Floor on which a drone's motor is bolted, inside a round plastic cup made in two halves.

- Datum: cup axis, z = 0 at this part's underside; the arm joins on the -x side.
- Cup: 84.4 mm inside at z = 3. Its rim turns in to a 72 mm mouth, with the underside at z = 23.2. The floor below is open to rain.
- The cup is closed round this part, which then stays in for good.
- Motor: up to 68 mm across, with four M3 on a 25 mm circle or four M4 on a 32 mm circle. Its shaft end may stand proud by a few millimetres.
- The motor's lead ends in a plug, 21 x 9 mm, that mates below this part.
- Loads: 40 N upward; a rocking moment of about 1.5 N m, twice a turn, at 3,000 to 5,500 rpm.
- Quantity: 3,000 a year.

The motor pulls upward, so the thrust should end on something solid above. The plate carries a ring-shaped wall that reaches to z = 23, where up to 0.2 mm of glue separates it from the cup's rim. The rim then holds the 40 N even if the bond at the plate's edge fails.

Plate, wall and holes come out of one mould in PA6-GF30. The disc is 84.2 mm across, filling the cup less its glue line, and 3 mm thick against the rocking moment. The wall has a 72 mm bore in line with the mouth. It is 0.9 mm thick at the top and thickens downward with its draft. Toward the arm it is open, over 36 mm at the plate.

The M3 and M4 patterns are turned 45 degrees to each other, so their holes stay apart. A 10 mm hole clears the shaft end, and a 22 x 10 mm slot on the outer side lets the plug through.

The part in build123d (millimetres):

```python
"""Motor plate. The floor of the motor's well, on z = 0, with a wall that is open toward the arm."""

import math
from build123d import *

GLUE = 0.1
FRAME_GLUE = 0.2
DRAFT, OPEN_DRAFT = 0.6, 3  # on faces that fit, and on free ones
CLEAR = {2: 2.2, 3: 3.4, 4: 4.5}  # clearance holes by screw size
WALL, LAP = 1.2, 2  # the cup's wall, and the overlap of its two halves
CUP_D = 87
CUP_H = 55
CUP_WAIST = 29.5
CUP_BARREL_R = 85
MOUNT_D, MOUNT_MOUTH_W = 72, 36  # the motor's well, and its opening into the arm
MOUNT_T, MOUNT_WALL = 3, 0.9  # the plate is shut in between the halves; its wall passes the thrust to the rim of the cup
MOUNT_SLOT, MOUNT_SLOT_AT, MOUNT_RELIEF_D = (22, 10), 28, 10  # the motor's plug passes the slot, to its mate under the plate
MOTOR_CIRCLES = {3: 25, 4: 32}  # motor face: 4 x M3 on a 25 circle, 4 x M4 on a 32 circle


def tan(angle):
    return math.tan(math.radians(angle))


MOUNT_Z = CUP_WAIST + LAP / 2 + GLUE  # from the floor of the cup
MOUNT_R = CUP_D / 2 - CUP_BARREL_R + math.sqrt((CUP_BARREL_R - WALL) ** 2 - (MOUNT_Z + MOUNT_T - CUP_WAIST) ** 2) - GLUE


def turned(*points):
    """A solid of revolution about z from a closed outline of (radius, z); a third number rounds that corner."""
    with BuildPart() as part:
        with BuildSketch(Plane.XZ) as sketch:
            with BuildLine():
                Polyline(*[point[:2] for point in points], close=True)
            make_face()
            for radius, z, rounding in [point for point in points if len(point) == 3]:
                fillet(sketch.vertices().sort_by_distance((radius, z, 0))[0], rounding)
        revolve(axis=Axis.Z)
    return part.part


bore, top = MOUNT_D / 2, CUP_H - WALL - MOUNT_Z - FRAME_GLUE
slope = (top - MOUNT_T) * tan(DRAFT)
wall = turned((bore - slope, MOUNT_T), (bore + MOUNT_WALL + slope, MOUNT_T), (bore + MOUNT_WALL, top), (bore, top))
with BuildPart() as part:
    add(wall)
    with BuildSketch(Plane.YZ):
        with Locations((0, MOUNT_T)):
            Trapezoid(MOUNT_MOUTH_W + 2 * top * tan(OPEN_DRAFT), top, 90 - OPEN_DRAFT, rotation=180, align=(Align.CENTER, Align.MAX))
    extrude(amount=-MOUNT_R, mode=Mode.SUBTRACT)
    with BuildSketch():
        Circle(MOUNT_R)
        Circle(MOUNT_RELIEF_D / 2, mode=Mode.SUBTRACT)
        with Locations((MOUNT_SLOT_AT, 0)):
            SlotOverall(*MOUNT_SLOT, rotation=90, mode=Mode.SUBTRACT)
        for (size, circle), start in zip(MOTOR_CIRCLES.items(), (0, 45)):
            with PolarLocations(circle / 2, 4, start):
                Circle(CLEAR[size] / 2, mode=Mode.SUBTRACT)
    extrude(amount=MOUNT_T)

result = part.part
```
